- Upright side of a dog house's door surround, on the side where the door is bolted.
- Datum: the doorway's edge, the surround's front face and the top of the sill.
- The doorway's edge is straight for 377 mm, then turns inward by 45° along a sloping member. The sill meets it square below. Both neighbours are 30 mm wide on the face.
- Wall boards: 10 mm thick, front face 12 mm back, ends 20 mm out from the doorway. Their ends must be covered.
- A post behind has its face 30 mm back, over the first 18 mm. Its 3.5 × 30 screws come forward through 10 mm of post, 9 mm out, at heights 89, 173, 257 and 341.
- The bolt's keeper has a 1.5 mm plate and two 3 × 16 screws, 9 mm out, at heights 210 and 228.
- A dog's push puts up to 200 N outward on the keeper.
- Outdoors; 3,000 a year.

The jamb must reach back to the post and also cover the board ends, so its section is an L. A rib 18 wide and 30 deep fills the opening, 2 mm clear of the boards. A flange 12 thick carries the face out to 30 and laps the boards by 10.

It is moulded cedar, mitred at 45° for the sill and 22.5° for the sloping member, which halves each corner.

The keeper's screws go into the full 30 mm of the rib. They take 100 N each, or up to twice that if the keeper tilts; with 14.5 mm in the wood and an assumed 6 N/mm², each holds about 260 N. Their pilots are 15 deep and fall between two of the post's screws, at least 29 mm away. The four pilots in the back are 20.5 deep, so 9.5 mm of wood remains in front of them.

The model, in FreeCAD:

```python
"""Keeper jamb. It lies along x, its upper end at +x; x = 0 is 188.5 mm above the top of the sill.
y runs outward from the doorway's edge, and the front face is at z = 0."""

from math import radians, tan
import FreeCAD as App
import Part
from FreeCAD import Vector

LEG = 64
BOARD = 10
COURSE = 74
BASE_COURSE = 42
BATTEN = 18
RAIL_H = 20
RAIL_Z = LEG + RAIL_H
SEAM = [LEG] + [LEG + BASE_COURSE + i * COURSE for i in range(9)]  # lower edges of the gable boards
FRAME_W, FRAME_D, PROUD = 30, 30, 12
DOOR_LINING = 18  # the rib that stands in the wall
DOORWAY_W = 326
SILL_Z = 102
SPRING_Z = 479
JAMB_L = SPRING_Z - SILL_Z
JAMB_Z = (SILL_Z + SPRING_Z) / 2
DOOR_POST_SCREWS = (-126, -42, 42, 126)
DOOR_POST_Z = (SEAM[7] + RAIL_Z) / 2
DOOR_POST_LAP = BOARD + BATTEN + PROUD - FRAME_D
MITRE, SHOULDER_MITRE = 45, 22.5
LEAF_T = 1.5
BOLT_Z = 321
BOLT_HOLES = [(x, y) for x in (-22, 22) for y in (9, -9)]
KEEPER_X = -172
SCREWS = {"Corner screw": (5, 35), "Wall screw": (3.5, 30), "Roof screw": (4, 45), "Door screw": (3, 16), "Flap screw": (3, 10)}


def stepped(near, far, near_thick, far_thick):
    """An L, whose thickness changes at near."""
    return [(0, 0), (0, -near_thick), (near, -near_thick), (near, -far_thick), (far, -far_thick), (far, 0)]


SURROUND_SECTION = stepped(DOOR_LINING, FRAME_W, FRAME_D, PROUD)


def prism(points, direction):
    """A closed outline, extruded."""
    return Part.Face(Part.makePolygon(points + points[:1])).extrude(direction)


def strip(section, length):
    """A length of planed or moulded stock along x, centred."""
    return prism([Vector(-length / 2, y, z) for y, z in section], Vector(length, 0, 0))


def mitred_strip(section, length, start, end):
    """A side of a frame; length is that of its inner edge."""
    outline = [
        Vector(-length / 2, 0, 0),
        Vector(length / 2, 0, 0),
        Vector(length / 2 + FRAME_W * tan(radians(end)), FRAME_W, 0),
        Vector(-length / 2 - FRAME_W * tan(radians(start)), FRAME_W, 0),
    ]
    mitres = prism(outline, Vector(0, 0, -FRAME_D))
    return strip(section, length + 4 * FRAME_W).common(mitres)


def pilots(direction, screw, places, through):
    """Pilot holes for a screw that first passes through so much of other pieces."""
    d, length = SCREWS[screw]
    radius = round(0.7 * d, 1) / 2
    return [Part.makeCylinder(radius, length - through + 0.5, place, direction) for place in places]


start = MITRE
end = SHOULDER_MITRE
hardware = [(BOLT_Z + y, -KEEPER_X - DOORWAY_W / 2) for _, y in BOLT_HOLES[:2]]

front_holes = [Vector(z - JAMB_Z, y, 0) for z, y in hardware]
back_holes = [Vector(DOOR_POST_Z - JAMB_Z + x, DOOR_LINING / 2, -FRAME_D) for x in DOOR_POST_SCREWS]

result = mitred_strip(SURROUND_SECTION, JAMB_L, start, end).cut(
    pilots(Vector(0, 0, -1), "Door screw", front_holes, LEAF_T)
    + pilots(Vector(0, 0, 1), "Wall screw", back_holes, DOOR_POST_LAP)
)
Part.show(result)
```
